A robot's front shell, 4 mm ABS, hangs from a horizontal panel by eight screws. This part gives the screws something to hold inside the shell's rim.

Plan sizes are from the middle of the drive axle, y forward, in mm.

- The shell's inner faces are at x = ±246 and y = 286. Its corners have R111 about (±135, 175), and its rear edges are at y = −11.8.
- The panel is 3 thick and lies on this part. Its M4 by 8 screws come down at (±235, 5), (±235, 101), (±197, 254) and (±70, 275).
- Under the panel hang two fans with guards 88 square, corners R9, centred at (±184, 165).
- The screws are undone at every service, so the threads must last.
- Load: the shell and bumper, under 2 kg, and the pull when the shell is drawn off.
- Needed yearly: 60.

Threads cut in plastic wear out, so each screw gets a brass heat-set insert, 8 long, in a 5.6 hole. That asks for 10 mm of thickness. ABS cements to the shell, and a flat 10 mm sheet can be milled in one piece, which keeps all eight holes in position to each other. It must not be laser cut: ABS this thick melts and chars, and its fumes contain hydrogen cyanide. A 6 mm cutter leaves R3 where the pads meet the frame, which touches nothing. Eight loose blocks would each have to be aligned.

The frame is only 10.9 wide, because the fan guards' corners come close: its inner edge at R100 clears them by about 3. The screws lie on that inner edge, so a round pad of 13 surrounds each hole and leaves 3.7 of plastic about it.

The outer edge stays 0.1 inside the shell for cement, and the frame's ends stop 0.8 short of the shell's.

The part in CadQuery (millimetres):

```python
"""Skirt ledge. The frame inside the front skirt's rim that the bay plate is screwed to."""

import math

import cadquery as cq

WIDTH, LENGTH, CORNER = 500, 580, 115
SKIRT_WALL = 4
SEAM_Y = -12
GLUE = 0.1  # bond line
LINER_INSET = SKIRT_WALL + GLUE
LUG_T = 10
BOSS_INSET = 15
SIDES = (1, -1)
CORNER_CENTRE = (WIDTH / 2 - CORNER, LENGTH / 2 - CORNER)
INSERT_HOLE = 5.6


def both(points):
    """The points of the right side, then those of the left."""
    return [(s * x, y) for s in SIDES for x, y in points]


CORNER_BOSS = (
    CORNER_CENTRE[0] + (CORNER - BOSS_INSET) * math.cos(math.radians(52)),
    CORNER_CENTRE[1] + (CORNER - BOSS_INSET) * math.sin(math.radians(52)),
)
FRONT_BOSSES = both([(WIDTH / 2 - BOSS_INSET, SEAM_Y + 17), (WIDTH / 2 - BOSS_INSET, 101), CORNER_BOSS, (70, LENGTH / 2 - BOSS_INSET)])


def outline(inset):
    """The body's plan, set in by inset."""
    return (
        cq.Workplane("XY")
        .rect(WIDTH - 2 * inset, LENGTH - 2 * inset)
        .extrude(LUG_T)
        .edges("|Z")
        .fillet(CORNER - inset)
    )


def rounds(points, d):
    return cq.Workplane("XY").pushPoints(points).circle(d / 2).extrude(LUG_T)


front = (
    cq.Workplane("XY")
    .box(2 * WIDTH, LENGTH, LUG_T, centered=(True, False, False))
    .translate((0, SEAM_Y + 1, 0))
)

result = (
    outline(LINER_INSET)
    .cut(outline(BOSS_INSET))
    .intersect(front)
    .union(rounds(FRONT_BOSSES, 13))
    .cut(rounds(FRONT_BOSSES, INSERT_HOLE))
)
```
